- Job: outer end of a tabletop football game. Players take the ball out through it, and two legs bolt to it.
- Datum: top edge of the outer face, mid-length; sizes run down and sideways. The wall spans 522 mm between two side panels and ends level with them, 127 down.
- Above it a 12 mm board slopes inwards at 60° to the horizontal, glued on.
- Ball pocket: a tray behind the wall, its floor 142.5 down; the ball is 34 mm. The tray hangs on two 2.9 × 13 screws through 4 mm ears, 44.5 down, 110 either side.
- Legs: M6 bolts 56 and 109 down, 223.5 either side.
- Each side panel, 12 thick, is held by a 4 × 40 wood screw into this wall's end, 82 down.
- Hand opening: a plastic rim snaps in from outside, covers the cut edge and hooks behind the 12 mm board. It takes about 2.5 mm of the opening all round.
- A child's hand must get in. Indoor use; 20,000 a year.

I rout this wall from 12 mm decor-faced MDF. A 15° mitre at the top halves the angle to the sloping board, so no raw edge shows at the knee.

The hand opening is an oval of 138 by 62 mm, centred 75 mm down. Its lower edge is 106 mm down, 36.5 mm above the tray's floor, so a resting ball stays in and is lifted out. Below the oval 21 mm of board remains. The rim leaves about 133 by 57 mm for the hand.

Holes for the leg bolts are 7.5 mm, which forgives some error between wall and legs. The tray's pilots are drilled from behind, 2.1 mm across and 9.5 deep: the screws enter 9 mm, and 2.5 mm is left under the show face.

The side screws bite into the board's edge, where MDF splits easily. They get 2.8 mm pilots, 30 deep for the 28 mm that enters, in the middle of the thickness.

The part in FreeCAD (millimetres):

```python
"""End wall."""

import math
import FreeCAD as App
import Part
from FreeCAD import Vector

WIDTH, HEIGHT = 546, 375
SIDE_H = 210
BOARD = 12  # MDF; its oak decor foil and edge banding count as finish
INNER = WIDTH - 2 * BOARD
SIDE_Z = HEIGHT - SIDE_H
KNEE_Z, SLOPE = 292, 60
BOX_Z = 258  # top of the legs, from the floor; the tray hangs just below it
END_WALL_H = KNEE_Z - SIDE_Z
KNEE_MITRE = (90 - SLOPE) / 2
OVAL_W, OVAL_H, OVAL_Z = 138, 62, 217
LEG = 75
LEG_Y = (INNER - LEG) / 2
LEG_BOLT_Z = (183, 236)
BOLT_HOLE = 7.5
END_SCREW_Z = 210
SCREW_PILOT = 2.8
SCREW_PILOT_DEPTH = 30
SMALL_PILOT = 2.1
SMALL_PILOT_DEPTH = 9.5
TRAY_TOP = BOX_Z - 0.5
TRAY_SCREW_Y = 110
TRAY_EAR = 20


def tan(degrees):
    return math.tan(math.radians(degrees))


END_BOLTS = [(KNEE_Z - z, s * LEG_Y) for s in (-1, 1) for z in LEG_BOLT_Z]
TRAY_PILOTS = [(KNEE_Z - TRAY_TOP + TRAY_EAR / 2, s * TRAY_SCREW_Y) for s in (-1, 1)]


def strip(width, thick, first, second, length=INNER):
    """A mitred board, its show face on z = 0, its length along Y."""
    section = [(0, 0), (thick * tan(first), -thick), (width - thick * tan(second), -thick), (width, 0)]
    points = [Vector(x, -length / 2, z) for x, z in section]
    return Part.Face(Part.makePolygon(points + points[:1])).extrude(Vector(0, length, 0))


def slot(x, length, width, depth):
    """A round-ended slot along Y, centred on (x, 0), from z = 0 down."""
    r = width / 2
    y = length / 2 - r
    outline = Part.Wire([
        Part.LineSegment(Vector(x + r, -y, 0), Vector(x + r, y, 0)).toShape(),
        Part.Arc(Vector(x + r, y, 0), Vector(x, y + r, 0), Vector(x - r, y, 0)).toShape(),
        Part.LineSegment(Vector(x - r, y, 0), Vector(x - r, -y, 0)).toShape(),
        Part.Arc(Vector(x - r, -y, 0), Vector(x, -y - r, 0), Vector(x + r, -y, 0)).toShape(),
    ])
    return Part.Face(outline).extrude(Vector(0, 0, -depth))


oval = slot(KNEE_Z - OVAL_Z, OVAL_W, OVAL_H, BOARD)
bolt_holes = [Part.makeCylinder(BOLT_HOLE / 2, BOARD, Vector(x, y, -BOARD)) for x, y in END_BOLTS]
tray_pilots = [
    Part.makeCylinder(SMALL_PILOT / 2, SMALL_PILOT_DEPTH, Vector(x, y, -BOARD))
    for x, y in TRAY_PILOTS
]

wall = strip(END_WALL_H, BOARD, KNEE_MITRE, 0)
for tool in [oval] + bolt_holes + tray_pilots:
    wall = wall.cut(tool)

for s in (-1, 1):
    end_pilot = Part.makeCylinder(
        SCREW_PILOT / 2,
        SCREW_PILOT_DEPTH,
        Vector(KNEE_Z - END_SCREW_Z, s * INNER / 2, -BOARD / 2),
        Vector(0, -s, 0),
    )
    wall = wall.cut(end_pilot)

result = wall
Part.show(result)
```
